The moving needle of a vent valve on a vacuum pot. Positions are along its axis from the body's centreline, with the valve shut.

- Seat: a 60° cone, 4.5 mm wide at x = −2.2 mm, narrowing to a 3.2 mm bore that ends at x = −6.5 mm.
- Body thread: M7 × 0.75, from x = 0.5 to 14 mm.
- Seal: a brass ring of 5.1 mm bore starts at x = 14 mm, with PTFE packing of 4.92 mm bore behind it.
- Handwheel hub: a 4 mm square hole from x = 34.5 to 41.5 mm, held by an M3 locknut 4 mm high on a 0.5 mm washer.
- Opens by 3 mm, gently at first, and must not screw out.
- Hand torque 1.5 N m, both ways.
- 500 a year.

Torque sets the shank. I turn it 5 mm thick from free-cutting brass and mill a 3.95 mm square on it. The square sees about 1500 / (0.208 × 3.95³) = 117 MPa, against roughly 180 MPa yield in shear. On a 4 mm shank, a 3.2 mm square would see 220 MPa and twist.

The tip's 60° cone matches the seat. Ahead of it a 2 mm nose tapers from 2.8 to 1.8 mm inside the 3.2 mm bore, so the air gap grows slowly as the stem backs out. Cone and thread are cut in one chucking, to run true.

The M7 thread ends in a shoulder at x = 11 mm. After 3 mm, or four turns, that shoulder meets the brass ring and keeps the stem in.

The square stops 1.5 mm short of the hub's outer face, so the washer clamps the hub against the stem's shoulder and not the square's end. An M3 thread carries the nut.

CAD program (OpenSCAD, mm):

```openscad
// Valve stem. Along z, which is the valve body's x.

$fn = 96;

STEM_M = 7;
END_M = 3;
BOX_X = 14;
SEAT_X = -2.2;
SEAT_MOUTH = 4.5;
SEAT_ANGLE = 60;
STEM_D = 5;
LIFT = 3;
STEM_THREAD_X = 4;
NOSE_D = 2.8;
TIP_D = 1.8;
NOSE_L = 2;
// the square ends inside the wheel's insert
SQUARE = 4;
SQUARE_PLAY = 0.05;
END_L = 5;
END_SUNK = 1.5;
WHEEL_X = 33;
INSERT_L = 7;
INSERT_Z = 1.5;
HUB_L = INSERT_Z + INSERT_L;

// Height of a drill's point or of a cone.
function point(d, angle = 140) = d / 2 / tan(angle / 2);

SEAT_APEX_X = SEAT_X - point(SEAT_MOUTH, SEAT_ANGLE);
SHOULDER_X = BOX_X - LIFT;
SQUARE_X = WHEEL_X + INSERT_Z;
END_X = WHEEL_X + HUB_L;
NOSE_X = SEAT_APEX_X + point(NOSE_D, SEAT_ANGLE);
NEEDLE = [
    [TIP_D / 2, NOSE_X - NOSE_L],
    [NOSE_D / 2, NOSE_X],
    [STEM_D / 2, SEAT_APEX_X + point(STEM_D, SEAT_ANGLE)],
    [STEM_D / 2, STEM_THREAD_X],
    [STEM_M / 2 - 0.5, STEM_THREAD_X],
    [STEM_M / 2, STEM_THREAD_X + 0.5],
    [STEM_M / 2, SHOULDER_X]
];
SHANK = [
    [STEM_D / 2, SHOULDER_X],
    [STEM_D / 2, END_X - END_SUNK],
    [END_M / 2, END_X - END_SUNK],
    [END_M / 2, END_X + END_L - 0.4],
    [END_M / 2 - 0.4, END_X + END_L]
];

module stem() {
    difference() {
        rotate_extrude()
            polygon(concat([[0, NOSE_X - NOSE_L]], NEEDLE, SHANK, [[0, END_X + END_L]]));
        translate([0, 0, SQUARE_X])
            linear_extrude(INSERT_L)
                difference() {
                    circle(STEM_D);
                    square(SQUARE - SQUARE_PLAY, center = true);
                }
    }
}

stem();
```
